A small DC motor drives a nylon crown gear at right angles through this pinion, slowed 3.25 times. The motor's shaft is 2 mm across and stands 9.5 mm out of its face. From 3.9 to 6.7 mm behind the tip it has a fine knurl, 2.06 mm across. The crown gear has 26 teeth of module 0.5 and 20 degrees, which cross the shaft 1.25 to 2.15 mm behind its tip. Another gear turns 2.9 mm from the shaft's axis, and the motor's nose reaches 1.6 mm from its face. The pinion runs at 9,100 rpm, greased, and must hold 8.6 mN m when the motor stalls. 40,000 a year are wanted.

The ratio and the crown's 26 teeth leave 8 here. So few teeth undercut unless they are shifted outward, so I shift them by half a module. The root grows to 3.1 mm, which leaves 0.56 mm of wall round the bore, and the 5.3 mm tip still passes the neighbouring gear by 0.25 mm.

That wall is too thin to take the knurl's press. The teeth are 3.6 mm long, and behind them a hub 4.6 mm across and 3.4 long sits over the knurl with 1.3 mm of wall. The bore is 1.97 mm, held to ±0.04, so even the largest bore is tight on the knurl.

Acetal runs well against nylon and moulds accurately at this size. The gate is on the hub's end, away from the teeth, where a chamfer also leads the shaft in.

CAD program (FreeCAD, mm):

```python
"""Motor pinion."""

import FreeCAD as App
import Part
from FreeCAD import Vector
from math import acos, cos, pi, radians, sin, tan


class Teeth:
    def __init__(self, count, module, shift, tip_d, root_d):
        self.count = count
        self.module = module
        self.shift = shift
        self.tip_d = tip_d
        self.root_d = root_d


DRAFT = 1  # degrees, on moulded walls
PINION_PRESS = 0.03  # on the diameter
LEAD_IN = 0.3
PINION = Teeth(8, 0.5, 0.5, 5.3, 3.1)
PRESSURE_ANGLE, BACKLASH, ROOT_ROUND = 20, 0.12, 0.35  # degrees; in modules
PINION_FACE, PINION_HUB_D, PINION_HUB_L = 3.6, 4.6, 3.4
ROTOR_SHAFT_D = 2


def lean(height, angle=DRAFT):
    """How far a drafted wall leans over that height."""
    return height * tan(radians(angle))


def polar(radius, angle, z):
    return Vector(radius * cos(angle), radius * sin(angle), z)


def lead_in(diameter, z, way):
    """What a chamfer takes from the mouth of a bore, which runs up (1) or down (-1) from z."""
    return Part.makeCone(diameter / 2 + LEAD_IN, diameter / 2 - LEAD_IN, 2 * LEAD_IN,
                         Vector(0, 0, z), Vector(0, 0, way))


def involute(angle):
    return tan(angle) - angle


def base_radius(teeth):
    return teeth.module * teeth.count / 2 * cos(radians(PRESSURE_ANGLE))


def half_tooth(teeth, radius):
    """Half the angle that an involute tooth fills at that radius; it is radial inside the base circle."""
    alpha = radians(PRESSURE_ANGLE)
    at_pitch = (pi / 2 + 2 * teeth.shift * tan(alpha) - BACKLASH / 2) / teeth.count
    return at_pitch + involute(alpha) - involute(acos(min(base_radius(teeth) / radius, 1)))


def spur(teeth, z):
    """A spur gear's outline at height z, with rounded roots. It has a tooth on +x."""
    root, tip, step = teeth.root_d / 2, teeth.tip_d / 2, 2 * pi / teeth.count
    foot = root + ROOT_ROUND * teeth.module
    start = max(base_radius(teeth), foot)
    edges = []
    for k in range(teeth.count):
        middle = k * step
        flank = lambda radius, side, turn=0: polar(radius, middle + turn + side * half_tooth(teeth, radius), z)
        if start > foot:
            edges.append(Part.LineSegment(flank(foot, -1), flank(start, -1)).toShape())
        edges.append(Part.Arc(flank(start, -1), flank((start + tip) / 2, -1), flank(tip, -1)).toShape())
        edges.append(Part.Arc(flank(tip, -1), polar(tip, middle, z), flank(tip, 1)).toShape())
        edges.append(Part.Arc(flank(tip, 1), flank((start + tip) / 2, 1), flank(start, 1)).toShape())
        if start > foot:
            edges.append(Part.LineSegment(flank(start, 1), flank(foot, 1)).toShape())
        edges.append(Part.Arc(flank(foot, 1), polar(root, middle + step / 2, z), flank(foot, -1, step)).toShape())
    return Part.Face(Part.Wire(edges))


bottom = -PINION_FACE - PINION_HUB_L
bore_d = ROTOR_SHAFT_D - PINION_PRESS

pinion = spur(PINION, 0).extrude(Vector(0, 0, -PINION_FACE))
hub = Part.makeCone(PINION_HUB_D / 2 - lean(PINION_HUB_L), PINION_HUB_D / 2, PINION_HUB_L, Vector(0, 0, bottom))
pinion = pinion.fuse(hub).removeSplitter()
pinion = pinion.cut(Part.makeCylinder(bore_d / 2, PINION_FACE + PINION_HUB_L, Vector(0, 0, bottom)))
pinion = pinion.cut(lead_in(bore_d, bottom, 1))

result = pinion
Part.show(result)
```
